- The tread under each foot of a 38 kg walking robot; 200 a year.
- Datum: on the sole's top face, under the ankle; −y forward.
- Above it lies a flat aluminium foot plate, 86 mm wide, from y = −126 to 52. A window in it, 48 mm wide, from y = −116 to −84, leaves the sole without backing there.
- Around the plate stands the shoe's lower edge, in the same plane: an oval 106 mm wide, from y = −141 to 59, widest at y = −10. The sole must cover that edge without standing out beyond it.
- Five M3 countersunk screws, with heads 6.7 mm across, enter the plate from below at (±33, −92), (±37, −46) and (0, 45). A driver must reach them with the sole in place.
- Up to 380 N on one foot, on smooth, dry indoor floors.
- Thickness: at most 8 mm.

Grip on smooth floors calls for rubber. The tread and the rounded edge come straight out of a shut mould, whose flat lid forms the top face that is bonded to the plate.

The top follows the shoe's 106 × 200 mm oval. Toward the floor the edge curves in by 3 mm, so the sole is widest at the top and lifts out of the cavity. The rounded edge is also less likely to catch on the floor.

At 6 mm thick, the sole keeps 4.5 mm under its 1.5 mm deep grooves. Straight grooves cross the toe and heel, two rounded frames lie under the ball of the foot, and a narrow groove sets off the rim.

Five 7.5 mm holes go right through. They pass the 6.7 mm screw heads, so the shoe comes off without peeling the sole.

The part in CadQuery (millimetres):

```python
"""Sole. Its origin lies on top, under the ankle."""

import math
import cadquery as cq

SOLE = 6
FOOT_MIDDLE, SHOE_ROWS = -10, [(-39, 53, 131, 69, 2.8), (-31, 53, 131, 69, 2.8), (-25, 51, 127, 68, 2.8), (-20, 49, 108, 66, 2.8), (-16, 46, 78, 64, 2.8), (-13, 41, 46, 59, 2.8)]
SHOE_BOLTS = [(-33, -92), (33, -92), (-37, -46), (37, -46), (0, 45)]


def polar(radius, angle):
    return radius * math.cos(math.radians(angle)), radius * math.sin(math.radians(angle))


def patch(y, wide, long, height, radius):
    """A block with rounded corners, standing on the underside of the sole."""
    return (
        cq.Workplane("XY", origin=(0, y, -SOLE))
        .box(wide, long, height, centered=(True, True, False))
        .edges("|Z")
        .fillet(radius)
    )


RIM = [360 * k / 32 for k in range(32)]


def rim(half, ahead, behind, fullness):
    """Points round a superellipse."""
    points = []
    for c, s in (polar(1, a) for a in RIM):
        scale = (abs(c) ** fullness + abs(s) ** fullness) ** (-1 / fullness)
        points.append((half * c * scale, (behind if s > 0 else ahead) * s * scale))
    return points


def oval(z, *sizes):
    """A closed curve round the foot at height z."""
    points = rim(*sizes)
    return cq.Workplane("XY", origin=(0, FOOT_MIDDLE, z)).spline(
        points, periodic=True, parameters=list(range(len(points) + 1)), makeWire=True
    )


def even(rows, count):
    """Rows at even steps, on curves that pass through the given ones and never overshoot them."""
    steps = [math.hypot(b[0] - a[0], max(abs(v - u) for u, v in zip(a[1:-1], b[1:-1]))) for a, b in zip(rows, rows[1:])]
    rates = [[(v - u) / h for u, v in zip(a, b)] for a, b, h in zip(rows, rows[1:], steps)]
    slopes = [rates[0], *([2 * p * q / (p + q) if p * q > 0 else 0 for p, q in zip(a, b)] for a, b in zip(rates, rates[1:])), rates[-1]]
    out = []
    for i in range(count):
        s, k = i * sum(steps) / (count - 1), 0
        while k < len(steps) - 1 and s > steps[k]:
            s, k = s - steps[k], k + 1
        t, h = s / steps[k], steps[k]
        out.append([(1 + 2 * t) * (1 - t) ** 2 * a + t * (1 - t) ** 2 * h * p + t * t * (3 - 2 * t) * b + t * t * (t - 1) * h * q
                    for a, b, p, q in zip(rows[k], rows[k + 1], slopes[k], slopes[k + 1])])
    return out


TREAD_BARS, TREAD_FRAMES, TREAD, SOLE_RIM = [(-118, 44), (-105, 54), (-8, 72), (12, 70), (30, 56)], [(-58, 56, 68), (-58, 32, 36)], (3, 1.5), 6

(_, half, ahead, back, n), (groove, deep) = SHOE_ROWS[0], TREAD
rows = [(z, half - inset, ahead - inset, back - inset, n) for z, inset in ((-SOLE, 3), (-4.5, 1.2), (-2.5, 0.3), (0, 0))]
sole = cq.Workplane(obj=cq.Solid.makeLoft([oval(*row).val() for row in even(rows, 5)]))

outer, inner = (
    oval(-SOLE, half - inset, ahead - inset, back - inset, n).extrude(deep)
    for inset in (SOLE_RIM, SOLE_RIM + groove / 2)
)
sole = sole.cut(outer.cut(inner))
for y, wide, long in TREAD_FRAMES:
    frame = patch(y, wide, long, deep, 8).cut(patch(y, wide - 2 * groove, long - 2 * groove, deep, 8 - groove))
    sole = sole.cut(frame)
for y, wide in TREAD_BARS:
    sole = sole.cut(patch(y, wide, groove, deep, 1.4))

# the shoe's screws come out through these
sole = sole.cut(cq.Workplane("XY").pushPoints(SHOE_BOLTS).circle(7.5 / 2).extrude(-SOLE))

result = sole
```
